A warehouse vehicle lifts carts on a flat painted metal plate. This part covers the plate so that carts don't slide or get scratched.

From the plate's centre:

- Plate: 600 mm wide and 840 mm long, ends arched at R560, corners R90, with a 116 mm camera opening in the middle.
- Eight countersunk M6 screws, heads 13.4 mm and flush, evenly spaced on a 204 mm circle, the first on the line across the plate's width. They must be reachable with the part in place, through openings that can be closed again.
- A type plate field of 126 x 88 mm, centred 305 mm along the length, must stay visible.
- Carts of 600 kg with flat undersides; stops at 1.3 m/s².
- Electronics factories: the surface must not hold static charge.
- 1,500 a year.

Rubber gives grip and spares the carts' paint. Holding a cart in a 1.3 m/s² stop takes a friction of 1.3 / 9.81 = 0.13, which dry rubber exceeds easily. I choose an antistatic grade of NBR in 3 mm sheet. Spread over the whole pad, 5,900 N press with only 0.013 N/mm², so a thin sheet is enough even where a cart bears on part of it.

Glued onto the plate's paint, even antistatic rubber is insulated and keeps its charge. So conductive glue joins the pad to a bare spot of the plate, 30 mm across and 200 mm from the centre, on the side away from the type plate. The plugs have a conductive adhesive, which drains them into the screw heads. The usual limit from such a surface to the floor is 1 GΩ; the antistatic castors take less than 10 MΩ of it, which leaves 990 MΩ for the rubber.

The way to the castors needs three things of my neighbours:

- Of the plate's designer: that spot and the eight countersinks stay free of paint, so that the screws take the charge into the riser below.
- Of the lift's and wiring's designers: a flexible earth lead, 300 mm long, beside the turntable motor's cables, screwed to bare metal on the lift's deck and on the frame. The turntable's steel bearing leads the charge to the deck, but the PTFE-lined bushes of the lift's hinges can insulate it there.
- Of the riser's and suspension's designers: a ring 14 mm across, free of paint, under one M8 screw head at the riser's foot and at each rear castor. The drive wheels' steel springs link the frame to the arms of these castors.

The pad follows the plate's outline and its camera opening. Over each screw it has a 26 mm hole, wide enough for a driver and for a 25 mm plug of the same sheet that closes it. A window with R3 corners frames the type plate, which then lies below the surface that the carts touch.

All edges are square to the sheet, so a steel-rule die cuts outline, holes and window in one stroke.

CAD program (CadQuery, mm):

```python
"""Top pad."""

import math
import cadquery as cq

PLATE_W = 600
PLATE_L = 840
PLATE_END_R = 560
PLATE_R = 90
PAD_T = 3
EYE_D, PLATE_PCD, PAD_PLUG_D = 116, 204, 25
LABEL_W, LABEL_L, LABEL_Y = 126, 88, 305


def plate_outline(thickness):
    x = PLATE_W / 2
    y = PLATE_L / 2 - PLATE_END_R + math.sqrt(PLATE_END_R**2 - x**2)  # corner between side and end arc
    return (
        cq.Workplane("XY")
        .moveTo(x, -y)
        .lineTo(x, y)
        .threePointArc((0, PLATE_L / 2), (-x, y))
        .lineTo(-x, -y)
        .threePointArc((0, -PLATE_L / 2), (x, -y))
        .close()
        .extrude(thickness)
        .edges("|Z")
        .fillet(PLATE_R)
        .faces(">Z")
        .workplane(origin=(0, 0, 0))
        .hole(EYE_D)
    )


# window for the type plate
label_window = (
    cq.Workplane("XY", origin=(0, LABEL_Y, 0))
    .rect(LABEL_W, LABEL_L)
    .extrude(PAD_T)
    .edges("|Z")
    .fillet(3)
)

# glued on, with conductive glue over the plate's bare spot, 30 across at (0, -200)
result = (
    plate_outline(PAD_T)
    .faces(">Z")
    .workplane(origin=(0, 0, 0))
    .polarArray(PLATE_PCD / 2, 0, 360, 8)
    .hole(PAD_PLUG_D + 1)
    .cut(label_window)
)
```
